Design the bottom member along each long side of a panel-centring table. Take the member's middle as datum, and its length as x.

1. Two table legs, 70 mm square, stand on it at x = ±385 mm. A third, which carries the sliding gear, stands at x = −137 mm.
2. The floor supports are screws at x = ±498 mm. Their plates, 70 mm wide and 15 mm thick, lie under the member from x = ±313 mm outward, with their tops 95 mm above the floor. A nut on each screw needs the space beyond x = ±481 mm.
3. The middle leg brings at most 1 kN, including a worker who leans on the table.
4. Sag under that load should stay below 0.5 mm, or the panel goes out of level.
5. Two per table, 200 a year.

The member and its support plates form a beam between the two floor screws, 996 mm apart. With 1 kN at x = −137 mm the moment is 1,000 × 361 × 635 / 996 = 230 N m.

Square tube of 70 × 70 × 4 mm takes that with 230,000 / 21,000 = 11 MPa and would sag about 0.11 mm if it ran right to the screws. It also gives the legs a seat of their own width. S235 is ample and welds without preparation.

I saw it to 840 mm, which ends it flush with the outer faces of the legs at ±420 mm. That leaves 107 mm of overlap on each support plate for the weld, and keeps 61 mm from the nuts. The plates alone carry the last 78 mm to each screw. The nearer screw takes 1,000 × 635 / 996 = 638 N, so its plate bears 638 × 78 / 2,625 = 19 MPa. The bending of both plates brings the sag to about 0.13 mm, still well below 0.5 mm. There are no holes. The open ends take push-in plugs after coating.

CAD program (CadQuery, mm):

```python
"""Table sill. It runs along z from its end at x = -420, so the brief's x is z - 420."""

import cadquery as cq

TUBE, TUBE_WALL = 70, 4
leg_x = 385
length = 2 * leg_x + TUBE
corner_radius = 1.5 * TUBE_WALL


def square_bar(width, radius):
    return cq.Workplane("XY").rect(width, width).extrude(length).edges("|Z").fillet(radius)


result = square_bar(TUBE, corner_radius).cut(square_bar(TUBE - 2 * TUBE_WALL, corner_radius - TUBE_WALL))
```
